This part leads a robot's 15 mm cable bundle from the turret, round the outside of the swinging upper arm, into the arm's hub on the shoulder axis. Measure from that axis and from the turret's pad face, outward positive.

- Pad: 121 x 71 mm, centred 204.5 mm behind and 145.5 below the axis, with a cable opening of 70 x 33 centred 195 behind. M6 threads lie 242 and 167 behind, 172 and 119 below. Two 6 mm dowels lie 257 and 152 behind, 145.5 below.
- Hub: a hardened ring, 54 bore, 60 outside and 10.5 long, is bonded to your part on the axis and runs in the hub's seal. Its inner end lies at +50.
- Arm: its hub has a 106 mm radius and its outer face is at +58; a raised pad on it, 166 mm from the axis, reaches +64. It swings from 85° back to 150° forward.

The bundle is laid and earthed by hand from outside. Loads are cable pull and knocks; dust must stay out. 800 a year.

The bundle must leave the pad, pass behind and below the hub, turn over the arm's outer face and come back inward on the axis. A bent tube could do that, but nobody could lay or earth a cable in it. I make a hollow casting in A356 with a kidney-shaped room, open to the outside under a flat lid. Cores form the room, and the walls are about 6 mm.

The kidney's floor lies at +67, 9 mm clear of the arm's face and 3 of its raised pad. From it a snout with a 44 mm bore reaches back to +50 and carries the seal's ring on a turned seat. The seal needs that seat on the axis, so the foot stands metal to metal on the pad, on both dowels: one in a round hole, the other in a slot that points at the first, so their spacing can vary. A film of liquid sealant, squeezed out as the two faces meet, keeps dust out of this joint.

Four M6 x 110 screws run through cast columns in the leg, with their heads reached from outside. A boss in the room takes the earth screw.

CAD program (CadQuery, mm):

```python
"""Shoulder bridge, in the turret's frame: x forward, y to the robot's left, z up, from the waist axis J1 at the robot's mounting face.

The brief's shoulder axis, J2, runs along y at x = 180, z = 430. Its pad face is y = -136, and its outward is -y.
"""

import math
import cadquery as cq

SHOULDER = (180, 430)  # J2, ahead of J1 and above the mounting face
DRAFT = 1.2
PLAY = 0.04  # off the diameter of a pilot
DOWEL_FLOAT = 1  # each way along its slot, for the second dowel of a pair
PITCH = {4: 0.7, 6: 1}
TAP_DRILL = {4: 3.3, 6: 5}
CLEARANCE = {6: 6.6}
COUNTERBORE = {6: 11}


def polar(radius, angle, at):
    return at[0] + radius * math.cos(math.radians(angle)), at[1] + radius * math.sin(math.radians(angle))


def grid(us, vs):
    return [(u, v) for u in us for v in vs]


def oblong(u0, u1, v0, v1, r):
    return [(u0 + r, v0 + r, r), (u1 - r, v0 + r, r), (u1 - r, v1 - r, r), (u0 + r, v1 - r, r)]


def cornered(*corners):
    """The outline of a polygon whose corners (u, v, radius) are rounded."""
    circles = []
    for k, (u, v, r) in enumerate(corners):
        here = cq.Vector(u, v)
        a, b = ((cq.Vector(*p[:2]) - here).normalized() for p in (corners[k - 1], corners[(k + 1) % len(corners)]))
        turn = b.cross(a).z
        centre = here + (a + b) * (r / abs(turn))
        circles.append((centre.x, centre.y, math.copysign(r, turn)))
    return circles


def grown(circles, by):
    return [(u, v, r + by) for u, v, r in circles]


def level(y):
    """The workplane at that y, with x and z as its coordinates."""
    return cq.Workplane("XZ", origin=(0, y, 0))


def outline(work, circles):
    """Draws the arcs of the circles (u, v, radius) and their tangents; a negative radius is a hollow."""
    normals = []
    for (u0, v0, r0), (u1, v1, r1) in zip(circles, circles[1:] + circles[:1]):
        normals.append(math.degrees(math.atan2(v1 - v0, u1 - u0) - math.acos((r0 - r1) / math.hypot(u1 - u0, v1 - v0))))
    work = work.moveTo(*polar(circles[0][2], normals[-1], circles[0]))
    for k, (u, v, r) in enumerate(circles):
        arrive, leave, after = normals[k - 1], normals[k], circles[(k + 1) % len(circles)]
        sweep = (leave - arrive) % 360 - (360 if r < 0 else 0)
        work = work.threePointArc(polar(r, arrive + sweep / 2, (u, v)), polar(r, arrive + sweep, (u, v)))
        work = work.lineTo(*polar(after[2], leave, after))
    return work.close()


def pad(circles, start, end):
    """An outline drawn along y."""
    return outline(level(end), circles).extrude(end - start)


def drafted(circles, start, parting, end):
    """An outline drawn along y, with draft away from the parting."""
    slope = math.tan(math.radians(DRAFT))
    sections = [outline(level(y), grown(circles, -abs(y - parting) * slope)).val() for y in (start, parting, end)]
    return cq.Workplane(obj=cq.Solid.makeLoft(sections, True))


def turned(profile, at=SHOULDER):
    """A profile of (radius, y), turned about an axis along y."""
    return cq.Workplane("XY", origin=(at[0], 0, at[1])).polyline(profile).close().revolve(360, (0, 0, 0), (0, 1, 0))


def rod(d, start, end, points):
    return level(end).pushPoints(points).circle(d / 2).extrude(end - start)


def blind(at, top, inward, d, depth, drill, drilled):
    """A blind hole from its mouth at top, with the point of its drill; inward: 1 toward +y, -1 toward -y."""
    tip = drill / 2 / math.tan(math.radians(70))
    profile = [(0, 0), (d / 2, 0), (d / 2, depth), (drill / 2, depth), (drill / 2, drilled), (0, drilled + tip)]
    return turned([(r, top + inward * y) for r, y in profile], at)


def tapped(at, top, d, depth):
    return blind(at, top, 1, d, depth, TAP_DRILL[d], depth + 2 * PITCH[d])


SHOULDER_KIDNEY = [(98, 318, 44), (68, 425, 150), (182, 429, 57), (42, 436, -80)]
SHOULDER_LEG = cornered((-110, 247, 12), (70, 247, 160), (190, 345, 12), (110, 385, 12), (45, 322, 60), (-110, 322, 12))
SHOULDER_PLAN = cornered((-88, -240, 14), (40, -271, 120), (220, -271, 8), (220, -208, 8), (38, -206, 16), (35.5, -100, 8), (-85, -100, 8))
SHOULDER_FLOOR, SHOULDER_PARTING = -203, -225
PORT_LEVEL, PORT_SEAT = -136, -234  # the flange, and the seats of its screws' heads
PORT_EDGE = oblong(-85, 36, 249, 320, 18)
PORT_SCREWS = grid((-62, 13), (258, 311))
PORT_DOWELS = grid((-77, 28), (284.5,))
LID_LEVEL = -274
LID_SCREWS = [
    polar(abs(SHOULDER_KIDNEY[k][2] - 9), angle, SHOULDER_KIDNEY[k])
    for k, angle in ((0, 150), (0, -70), (1, -35), (2, -5), (2, 97), (3, -25))
]
ARM_OUTER = -194
HUB_COVER_H = 8
EARTH_LEVEL, EARTH_AT = -220, (140, 350)
BRIDGE_WALL, SNOUT_BORE = 6, 44
SNOUT_D, SNOUT_L = 54, HUB_COVER_H + 2.5  # the seat of the hardened ring on which a hub's seal runs
SHOULDER_SNOUT = ARM_OUTER + HUB_COVER_H


def snout(parting, end):
    """The boss that reaches into the arm's hub."""
    shoulder = end - HUB_COVER_H - 3
    boss = turned([(0, parting), (50, parting), (49, shoulder), (33, shoulder), (30, shoulder + 2), (29.5, end + 2), (0, end + 2)])
    return boss.edges(cq.selectors.RadiusNthSelector(-2)).fillet(3)


def duct(floor, end):
    """The room under a bridge's lid, with its prints through the lid's opening and the snout."""
    room = pad(grown(SHOULDER_KIDNEY, -BRIDGE_WALL - 1), LID_LEVEL + 14, floor - BRIDGE_WALL).faces("<Y or >Y").edges().fillet(4)
    window = pad(grown(SHOULDER_KIDNEY, -15), LID_LEVEL - 30, LID_LEVEL + 20)
    r = SNOUT_BORE / 2
    bore = turned([(0, floor - 12), (r + 12, floor - 12), (r, floor), (r, end + 25), (0, end + 25)])
    bore = bore.edges(cq.selectors.NearestToPointSelector((SHOULDER[0], floor, SHOULDER[1]))).fillet(8)
    return room.union(window).union(bore)


def shoulder_bridge_outside():
    kidney = drafted(SHOULDER_KIDNEY, LID_LEVEL - 2, SHOULDER_PARTING, SHOULDER_FLOOR)
    kidney = kidney.faces("<Y").edges().fillet(5).faces(">Y").edges().fillet(6)
    return (
        drafted(SHOULDER_LEG, -290, SHOULDER_PARTING, PORT_LEVEL + 2)
        .intersect(outline(cq.Workplane("XY", origin=(0, 0, 200)), SHOULDER_PLAN).extrude(300))
        .union(kidney)
        .union(snout(SHOULDER_PARTING, SHOULDER_SNOUT))
    )


def shoulder_bridge_cores():
    return (
        pad(grown(SHOULDER_LEG, -BRIDGE_WALL - 1), -290, PORT_LEVEL - 10)
        .intersect(outline(cq.Workplane("XY", origin=(0, 0, 200)), grown(SHOULDER_PLAN, -BRIDGE_WALL)).extrude(300))
        .cut(rod(18, -290, -100, PORT_SCREWS))  # columns for the long screws
        .cut(rod(12, -290, LID_LEVEL + 14, LID_SCREWS[:1]))  # keeps this screw's hole blind
        .union(pad(grown(PORT_EDGE, -16), PORT_LEVEL - 12, PORT_LEVEL + 25))
        .union(duct(SHOULDER_FLOOR, SHOULDER_SNOUT))
        .cut(rod(14, EARTH_LEVEL - 2, SHOULDER_FLOOR, [EARTH_AT]))
    )


bridge = shoulder_bridge_outside().cut(shoulder_bridge_cores())

# Lid face and its screws
bridge = bridge.cut(pad(grown(SHOULDER_KIDNEY, 1), LID_LEVEL - 3, LID_LEVEL))
for at in LID_SCREWS:
    bridge = bridge.cut(tapped(at, LID_LEVEL, 4, 9))

# Earth boss
bridge = bridge.cut(rod(15, EARTH_LEVEL - 3, EARTH_LEVEL, [EARTH_AT])).cut(tapped(EARTH_AT, EARTH_LEVEL, 6, 10))

# Flange, with its screws and dowels
first, second = PORT_DOWELS
bridge = (
    bridge.cut(pad(oblong(-88, 39, 246, 323, 2), PORT_LEVEL, PORT_LEVEL + 4))
    .cut(rod(COUNTERBORE[6], PORT_SEAT - 36, PORT_SEAT, PORT_SCREWS))
    .cut(rod(CLEARANCE[6], PORT_SEAT, PORT_LEVEL, PORT_SCREWS))
    .cut(blind(first, PORT_LEVEL, -1, 6, 6.5, 5.8, 7.5))
    .cut(level(PORT_LEVEL).pushPoints([second]).slot2D(6 + 2 * DOWEL_FLOAT, 6).extrude(6.5))
)

# Snout end, and the seat of the seal track
seat_r, seat_end = SNOUT_D / 2 - PLAY, SHOULDER_SNOUT - SNOUT_L
bridge = bridge.cut(rod(68, SHOULDER_SNOUT, SHOULDER_SNOUT + 3, [SHOULDER])).cut(
    turned([(seat_r, seat_end), (41, seat_end), (41, SHOULDER_SNOUT), (seat_r - 1, SHOULDER_SNOUT), (seat_r, SHOULDER_SNOUT - 1)])
)

result = bridge
```
